The tray separates a toy's moving arms from the main circuit board above them. Datum: z = 0 on the tops of the towers that carry it, x = y = 0 on the body's axis.

- Towers: 9.4 mm, at (±25, ±33.5). The head's 7.2 mm legs stand over them at z 2, and 2.6 mm screws pass up through both.
- Board: 74 × 46 mm, centred on (0, 4), underside z 7; 2.2 × 6.5 screws at (±33, 23) and (±33, −15). Seven plugs are pushed in from above.
- Leads of 1 mm cores, side by side, rise at (±14.5, −24) and (14.5, 33) and must stay put until plugged in. Another, 6 mm wide, passes at (0, −40).
- Slack leads above must not reach the arms.
- Keep clear below z −1, except within 7 mm of the towers' axes.
- Around it: face panel at radius 50.4 in front, speaker from y 43.4 behind.
- The head is lowered on without a view of the legs.
- 100,000 a year.

Flat, with short features above and below, the tray draws straight from a two-part mould with no slides. It is ABS, 2 mm thick.

Its radius of 49.8 mm stops about 0.6 mm behind the face, so it backs the chin if that is pushed in. A straight cut at y 41 clears the speaker by 2.4 mm.

Cups underneath fit the towers with 0.1 mm all round. Funnels above lead the legs in, since nobody sees them as the head closes. The board stands on four bosses, and two ribs 20 mm long take the push of the plugs between them.

Leads slide sideways through 16 mm gates into slits 1.2 mm wide, which hold their 1 mm cores in a row. A fence 9 mm high and 1.2 mm thick keeps the slack above the board from falling over the tray's sides into the arms.

The model, in CadQuery:

```python
"""Board tray. Roofs the drive and carries the main board face up. Its fence keeps the head's leads off the arms and the legs' funnels, and its front rim backs the face's chin.
The towers' tops, z = 0 in the brief, lie at z = 70 here."""

import math
import cadquery as cq

DRAFT = 0.7
SLOPE = math.tan(math.radians(DRAFT))
PLATE = 2  # wall of the inner mouldings
LEAD_IN = 0.3
FAR = 70  # beyond the body on every side
SMALL_L = 6.5
SMALL_PILOT = 1.75
SMALL_BOSS = 4.6
CASE_CLEAR = 2.9
TOWERS = [(25, -33.5), (25, 33.5)]
TOWER_Z = 70
TOWER_D = 9.4
LEG_D = 7.2
TRAY_R, TRAY_BACK, FENCE_R, FENCE_FRONT, FENCE_BACK, FENCE_H, FENCE_T = 49.8, 41, 48, -21.8, 29.2, 9, 1.2
CUP_D, CUP_H = 12.4, 2.5
LEAD_FRONT, LEAD_BACK, LEAD_X, LEAD_SLIT, LEAD_GATE = -24, 33, 14.5, 1.2, 16  # slits in the tray that hold the leads from below, and the gates to them
MAIN_L = 46
MAIN_Y = 4
MAIN_Z = 77
MAIN_HOLE = (33, 19)
CORE_PITCH = 1.15


def both_sides(*points):
    return [(side * x, *rest) for x, *rest in points for side in (1, -1)]


MAIN_SCREWS = both_sides(*[(MAIN_HOLE[0], MAIN_Y + side * MAIN_HOLE[1]) for side in (1, -1)])
TRAY_TOP = TOWER_Z + PLATE


def level(z):
    """A horizontal workplane at height z."""
    return cq.Workplane("XY", origin=(0, 0, z))


def ring(points):
    """A solid of revolution about z from (radius, height) corners."""
    return cq.Workplane("XZ").polyline(points).close().revolve(360, (0, 0), (0, 1))


def copies(part, places):
    """The part repeated at each of the places."""
    return cq.Workplane("XY").pushPoints(places).eachpoint(part.val())


def pen(inset):
    """The fence's outline, moved inward by inset."""
    r, front, back = FENCE_R - inset, FENCE_FRONT + inset, FENCE_BACK - inset
    x_front, x_back = math.sqrt(r**2 - front**2), math.sqrt(r**2 - back**2)
    return (
        cq.Sketch()
        .segment((-x_front, front), (x_front, front))
        .arc((r, 0.0), (x_back, back))
        .segment((-x_back, back))
        .arc((-r, 0.0), (-x_front, front))
        .assemble()
        .vertices()
        .fillet(4 - inset)
        .reset()
    )


tray = ring([(0, TOWER_Z), (TRAY_R, TOWER_Z), (TRAY_R - 0.02, TRAY_TOP - 0.8), (TRAY_R - 0.6, TRAY_TOP), (0, TRAY_TOP)])
tray = tray.cut(level(TOWER_Z).center(0, TRAY_BACK + FAR / 2).rect(2 * FAR, FAR).extrude(PLATE))
tray = tray.cut(
    level(TOWER_Z)
    .pushPoints([(0, LEAD_FRONT - FAR / 2), (0, LEAD_BACK + FAR / 2)])
    .rect(LEAD_GATE, FAR)
    .extrude(PLATE)
)
tray = tray.cut(
    level(TOWER_Z)
    .pushPoints([(0, LEAD_FRONT), (0, LEAD_BACK)])
    .slot2D(2 * LEAD_X + 5 * CORE_PITCH + 1, LEAD_SLIT)
    .extrude(PLATE)
)

fence = level(TRAY_TOP).placeSketch(pen(0)).extrude(FENCE_H, taper=DRAFT)
fence = fence.cut(level(TRAY_TOP).placeSketch(pen(FENCE_T + 2 * FENCE_H * SLOPE)).extrude(FENCE_H, taper=-DRAFT))
tray = tray.union(fence)

# cups below for the towers, and funnels above for the head frame's legs
cup = ring([(TOWER_D / 2 + 0.1, TOWER_Z), (TOWER_D / 2 + 0.35, TOWER_Z - CUP_H), (CUP_D / 2 - 0.05, TOWER_Z - CUP_H), (CUP_D / 2, TOWER_Z)])
funnel = ring([(LEG_D / 2 + 0.1, TRAY_TOP), (LEG_D / 2 + 2, TRAY_TOP), (LEG_D / 2 + 1.9, TRAY_TOP + CUP_H), (LEG_D / 2 + 0.9, TRAY_TOP + CUP_H), (LEG_D / 2 + 0.15, TRAY_TOP + 1)])
tray = tray.union(copies(cup, both_sides(*TOWERS))).union(copies(funnel, both_sides(*TOWERS)))
tray = tray.cut(cq.Workplane("XY").pushPoints(both_sides(*TOWERS)).circle(CASE_CLEAR / 2).extrude(TRAY_TOP))

post_h = MAIN_Z - TRAY_TOP
grow = post_h * SLOPE
tray = tray.union(level(TRAY_TOP).pushPoints(MAIN_SCREWS).circle(SMALL_BOSS / 2 + grow).extrude(post_h, taper=DRAFT))
pilot_end = MAIN_Z - SMALL_L + 1
pilot = ring([(0, MAIN_Z), (SMALL_PILOT / 2 + LEAD_IN, MAIN_Z), (SMALL_PILOT / 2, MAIN_Z - LEAD_IN), (SMALL_PILOT / 2, pilot_end), (0, pilot_end)])
tray = tray.cut(copies(pilot, MAIN_SCREWS))

# rests under the board, against the push on its plugs
tray = tray.union(
    level(TRAY_TOP)
    .pushPoints([(0, MAIN_Y + side * (MAIN_L - 20) / 2) for side in (1, -1)])
    .rect(20 + 2 * grow, 1.2 + 2 * grow)
    .extrude(post_h, taper=DRAFT)
)

result = tray
```
